The back of a vanity has a wide opening for pipes in each bay. Between that opening and the rear corner post, a short rail holds the lower edge of the back and the rear edge of the floor. It is needed on the left and on the right, 600 a year in all.

1. The post face has two 10 mm bores, 21 mm deep for 40 mm dowels, 24 mm apart across and 13 mm apart in height, the pair centred on the rail. The diagonal they form is reversed on the other side of the vanity: the upper bore is the one nearer the wall on the left post, and the one nearer the front on the right post.
2. Nothing may stand more than 160 mm from the post, where the pipes pass.
3. The back's 10 mm tongue enters the top by 4.5 mm, centred 14 mm toward the wall from the post's axis.
4. The 6 mm floor enters the front face by 4.5 mm, 10 mm below the rail's middle.
5. It lines up with rails 50 x 41 mm. Panel weights are below 20 N. Damp air.

One part for both sides is the aim, since a left and a right version would be easy to mix up. The rail is mahogany, 158.5 mm long and 50 x 41 mm in section. Both grooves run from end to end, so the section is the same wherever it's cut.

Both ends are bored with two 10 mm holes, 21 mm deep, and the diagonals are opposite. The left post uses one end and the right post the other. The price is two open holes in the end that faces the pipes, where only the fitter sees them.

The top groove is 10.2 mm wide for the back, the front one 6.5 mm for the floor, and both are 5 mm deep. The rail hangs from one end on two dowels, but with under 20 N on it, and with both panels glued in, that is enough.

The part in FreeCAD (millimetres):

```python
"""Stub rail. Carries back and floor between a window and the corner post. Bored at both ends, it serves either side.

The wall is toward -Y, so the vanity's left is at +X."""

import FreeCAD as App
import Part
from FreeCAD import Vector

WIDTH = 1504  # over the posts
POST = 50
RAIL_H = 41
LONG = WIDTH - 2 * POST  # between the posts
BAY_W = (LONG - POST) / 2
PLAY, GROOVE = 0.2, 5  # play across a groove
DOWEL_D, DOWEL_L, GLUE_ROOM = 10, 40, 1
DOWEL_SPREAD, DOWEL_STAGGER = 12, 6.5  # staggered, so that two rails' dowels pass each other in a post
PANEL_SET = 6
PANEL_TONGUE = 10
PANEL_Y = PANEL_SET + (PANEL_TONGUE - POST) / 2  # the tongue, from the middle of a post or rail
FLOOR_Z = -10
THIN_GROOVE = 6.5  # takes the thickest 6 mm plywood of EN 315
WINDOW = (360, 254)
STUB_L = (BAY_W - WINDOW[0]) / 2
SIDES = (-1, 1)

rail = Part.makeBox(STUB_L, POST, RAIL_H, Vector(-STUB_L / 2, -POST / 2, -RAIL_H / 2))

panel_w = PANEL_TONGUE + PLAY
cuts = [
    Part.makeBox(STUB_L, panel_w, GROOVE, Vector(-STUB_L / 2, PANEL_Y - panel_w / 2, RAIL_H / 2 - GROOVE)),
    Part.makeBox(STUB_L, GROOVE, THIN_GROOVE, Vector(-STUB_L / 2, POST / 2 - GROOVE, FLOOR_Z - THIN_GROOVE / 2)),
]

for end in SIDES:
    for s in SIDES:
        cuts.append(
            Part.makeCylinder(
                DOWEL_D / 2,
                DOWEL_L / 2 + GLUE_ROOM,
                Vector(end * STUB_L / 2, end * s * DOWEL_SPREAD, -s * DOWEL_STAGGER),
                Vector(-end, 0, 0),
            )
        )

result = rail.cut(cuts).removeSplitter()
Part.show(result)
```
